The ball screw that lifts a wafer robot's carriage runs in two angular contact bearings. This part holds their outer rings down in a housing. Heights are from the upper face of those rings, on the screw's axis.
- Outer rings: 28 mm outside, 22.9 mm inside. The inner rings, 17.1 mm outside, turn with the screw.
- Housing: bore 28 mm, end face 54 mm across at height 1.5 mm, with four through holes for M4 on a 44 mm circle. The threads are in the block below it.
- The bearing pair may be 0.24 mm narrower than nominal and must still be clamped.
- The 16 mm screw passes through at up to 2,400 rpm.
- If the carriage jams on its way down, the rings push up with 3.8 N m × 2π / 0.01 m × 0.88 = 2,100 N.
- A motor's flat side stands 32.5 mm from the axis.
- Yearly number: 300.

This cap must press on the rings and never on the housing. The rings lie 1.5 mm below the housing's end face, so I give the cap a 2 mm spigot. The flange then stands 0.5 mm clear, and with the narrowest pair 0.26 mm is still left. A flange that touched the housing first would leave the bearings loose.

The spigot is 27.96 mm across, to slide into the 28 mm bore. The 24 mm hole through the cap keeps its pressure on the outer ring, well outside the turning inner ring, and leaves 4 mm round the screw.

The flange matches the housing's 54 mm and passes the motor by 5.5 mm. It is 5 mm thick, because it has to bridge from the rings out to the screws without support. In a jam each of the four M4 screws carries 2,100 / 4 = 525 N.

All of it is round, so it is turned from 6061-T6, with spigot, flange and bore in one chucking. The four holes are drilled afterwards.

The model, in build123d:

```python
"""Bearing cap."""

import math
from collections import namedtuple
from functools import cache
from build123d import *

CLEARANCE = {2: 2.4, 3: 3.4, 4: 4.5, 5: 5.5, 8: 9}
PILOT_PLAY = 0.04  # comes off each spigot
Bearing = namedtuple("Bearing", "bore outside width")
THRUST_BEARING = Bearing(12, 28, 8)
CARTRIDGE_D = 54
CARTRIDGE_CIRCLE = 44
CARTRIDGE_CAP_T = 5
THRUST_LAND = 24
CAP_SPIGOT = 2
ON_FACE = (Align.CENTER, Align.CENTER, Align.MIN)
IN_FACE = (Align.CENTER, Align.CENTER, Align.MAX)
CUT = Mode.SUBTRACT


def polar(r, angle, at=(0, 0)):
    return at[0] + r * math.cos(math.radians(angle)), at[1] + r * math.sin(math.radians(angle))


def circle(d, n, start=0, at=(0, 0)):
    return [polar(d / 2, start + 360 * k / n, at) for k in range(n)]


def from_above(points, z=0):
    return [Pos(x, y, z) for x, y in points]


def drill(places, d, depth):
    """Holes into the face at each place; a tapped one has its thread's size."""
    with Locations(*places):
        Cylinder(d / 2, depth, align=IN_FACE, mode=CUT)


def disc(d, z0, z1, at=(0, 0), mode=Mode.ADD):
    with Locations((*at, z0)):
        Cylinder(d / 2, z1 - z0, align=ON_FACE, mode=mode)


def turned(*steps, z=0, mode=Mode.ADD):
    """A round body from z upward; each step is (diameter, height at which it ends)."""
    points = [(0, z)]
    for d, top in steps:
        points += [(d / 2, points[-1][1]), (d / 2, top)]
    with BuildSketch(Plane.XZ) as half:
        Polygon(*points, (0, points[-1][1]), align=None)
    revolve(half.sketch, Axis.Z, mode=mode)


def lead_in(part, d, z, size=0.5):
    """Chamfers the round edge of that diameter at that height."""
    chamfer([e for e in part.edges().filter_by(GeomType.CIRCLE) if abs(2 * e.radius - d) < 0.1 and abs(e.arc_center.Z - z) < 0.01], size)


@cache
def make_bearing_cap():
    """Its spigot bears on the outer rings at z = 0; the four screws clamp cap, rings and housing in one stack."""
    top = CAP_SPIGOT + CARTRIDGE_CAP_T
    with BuildPart() as p:
        turned((THRUST_BEARING.outside - PILOT_PLAY, CAP_SPIGOT), (CARTRIDGE_D, top))
        disc(THRUST_LAND, 0, top, mode=CUT)
        lead_in(p, THRUST_BEARING.outside, 0, 0.3)
        drill(from_above(circle(CARTRIDGE_CIRCLE, 4, 45), top), CLEARANCE[4], CARTRIDGE_CAP_T)
    return p.part


result = make_bearing_cap()
```
